This plate joins a take-out robot's tool flange to the bar that carries the suction cups. Customers change grippers, so it must return to the same place each time.

Datum: the middle of the flange's hole pattern.
- Flange side: four M8 threads at ±24 across and ±22 up; two 6 mm dowels at ±26 across, standing 8 mm proud. The flange face is 70 mm high and ends 35 mm from the datum on one side.
- Bar side: an upright 30 mm square tube on the centre line, with two 6.6 mm holes at ±22 up. The flange has 7 mm holes behind them.

Worst load: 40 kg at 29 m/s², gravity included, about 1,160 N. The wrist passes no more than 128 N·m. Dry, indoors. Sixty a year.

Weight here comes off the payload, so the plate is 6061-T6, milled to 70 x 70 x 10 mm with 6 mm corners. It matches the flange's height and edge.

Four 9 mm holes take the M8 screws. Their 13 mm heads clear the 30 mm bar by 2.5 mm a side, so the whole gripper comes off without unbolting the bar. A round 6.02 mm hole and a slot, 6.02 mm wide and 6.5 mm long, fit over the dowels and give the repeatable position. The slot has its length along the line between the dowels. The round hole places the plate, and the slot keeps it from turning. With two round holes, plate and flange would have to agree on the 52 mm spacing within 0.02 mm if the dowels measured exactly 6.00 mm. Usual m6 dowels measure up to 6.012 mm and would leave only 0.008 mm, too little for grippers that are made apart from the flange. The slot allows (6.5 - 6.012) / 2 = 0.24 mm either way.

The bar's two M6 screws thread into the plate over its full 10 mm. If 128 N·m tips the bar about the plate's edge, the upper screw has a 57 mm lever: 128 / 0.057 = 2,250 N, or 112 MPa in an M6. The threads run right through, and the flange's holes give the tips room.

The part in CadQuery (millimetres):

```python
"""Gripper plate, drawn from the wrist's pivot: the brief's datum, on the flange's face, is at (-58, 55, 0).
X runs through the plate from the bar to the flange, Y is across and Z is up."""

import cadquery as cq

CLEARANCE = {3: 3.4, 4: 4.5, 4.2: 4.8, 5: 5.5, 6: 6.6, 8: 9, 10: 11, 12: 13.5, 16: 17.5, 20: 22, 24: 26}
DOWEL_PLAY = 0.02
DOWEL_SLOT = 6.5  # length of the slot for the second dowel
SWING_HALF = 35
FLANGE_X = (-58, -47)
GRIPPER_Y = 55
GRIPPER_PLATE_T = 10

plate = (
    cq.Workplane("YZ", origin=(FLANGE_X[0] - GRIPPER_PLATE_T, GRIPPER_Y, 0))
    .rect(2 * SWING_HALF, 2 * SWING_HALF)
    .extrude(GRIPPER_PLATE_T)
    .edges("|X")
    .fillet(6)
)

plate = (
    plate.faces(">X")
    .workplane(origin=(FLANGE_X[0], GRIPPER_Y, 0))
    # tool screws, M8 clearance
    .rarray(2 * 24, 2 * 22, 2, 2)
    .hole(CLEARANCE[8])
    # bar screws, tapped M6
    .pushPoints([(0, -22), (0, 22)])
    .hole(6)
    # tool dowels
    .pushPoints([(-26, 0)])
    .hole(6 + DOWEL_PLAY)
    .pushPoints([(26, 0)])
    .slot2D(DOWEL_SLOT, 6 + DOWEL_PLAY)  # it lies along the line between the dowels
    .cutBlind(-GRIPPER_PLATE_T)
)

result = plate
```
